Behind a glider's aft pressure cap, a frame in the flooded tail carries fins, aerial and lifting loads. This piece joins three pillars to one spine; 20 a year. Heights and sides are from the hull's axis. The pillars, 152 mm long, end on its front face at a radius of 81 mm, one at the top and two at 120° to it, each with an M8 screw. The spine, a 30 mm square bar, butts on its aft face, centred 21 mm above the axis, with four M5 threads in a 16 mm square. A coaxial adapter with a 1/4-36 thread sits 64 mm to starboard and 12 mm up.

An oil bladder swells to within 4 mm of the front face. A sling can push the spine up with 1,000 N, 107 mm behind the aft face.

The joints all lie in one plane, so a flat plate will do, laser-cut from 6061-T6. It needs only drilling, countersinking and one tapped hole afterwards.

If the pillars bend in an S, the load's lever to their middle is 107 + 12 + 76 = 195 mm. Over the 121.5 mm between top and bottom pillars, that puts 1,600 N on the top one. I give each pillar an arm 28 mm wide, running out from a 60 mm disc ahead of the spine. Where the top arm leaves the disc, 33.5 mm from its screw, that force alone would put 1,600 × 33.5/672 = 80 MPa in a 12 mm plate. The lower arms have half the force at twice the lever, so they come out the same. The S also puts a moment of 333 N × 76 mm = 25,300 N mm on each arm's end, which bends it back. That leaves (53,600 − 25,300)/672 = 42 MPa in the top arm at the disc, and makes 80 MPa a safe upper figure for all three.

The open spaces between the arms let water and cables through. The spine's screws are countersunk from the front, since the full bladder would rub on raised heads. A lighter arm, 16 mm wide, carries the adapter.

The model, in build123d:

```python
"""Tail bulkhead, lying on its front face: from the hull's axis, x runs to starboard and y up; z runs aft from the front face."""

import math
from build123d import *

def polar(radius, *angles, about=(0, 0)):
    return [(about[0] + radius * math.cos(math.radians(a)), about[1] + radius * math.sin(math.radians(a))) for a in angles]


def grid(across, high, about=(0, 0)):
    return [(about[0] + u * across / 2, about[1] + v * high / 2) for u in (-1, 1) for v in (-1, 1)]


CLEAR = {3: 3.4, 4: 4.5, 5: 5.5, 6: 6.6, 8: 9}
SUNK = 0.2  # countersunk heads lie this far under the surface
SMA_D = 6.35
PILLARS = polar(81, 90, 210, 330)
BULKHEAD_T = 12
BULKHEAD_ARM = 28
SPINE_Z = 21
SPINE_SCREWS = grid(16, 16)
TAIL_ADAPTER_AT = (64, 12)


def from_below(z, points):
    return Locations(*[Pos(*p, z) * Rot(180, 0, 0) for p in points])


def shifted(points, by):
    return [(u + by[0], v + by[1]) for u, v in points]


def countersunk(d, depth):
    with Locations((0, 0, 1)):
        CounterSinkHole(CLEAR[d] / 2, 1.12 * d + SUNK + 1, depth + 1, 90)


with BuildPart() as plate:
    with BuildSketch():
        for end in (*PILLARS, TAIL_ADAPTER_AT):
            SlotCenterPoint(((Vector(end) + Vector(0, SPINE_Z)) / 2), end, BULKHEAD_ARM if end in PILLARS else 16)
        with Locations((0, SPINE_Z)):
            Circle(30)
    extrude(amount=BULKHEAD_T)
    with Locations(*PILLARS):
        Hole(CLEAR[8] / 2)
    with from_below(0, shifted(SPINE_SCREWS, (0, SPINE_Z))):  # flush, as the full bladder comes close
        countersunk(5, BULKHEAD_T + 1)
    with Locations(TAIL_ADAPTER_AT):
        Hole(SMA_D / 2)

result = plate.part
```
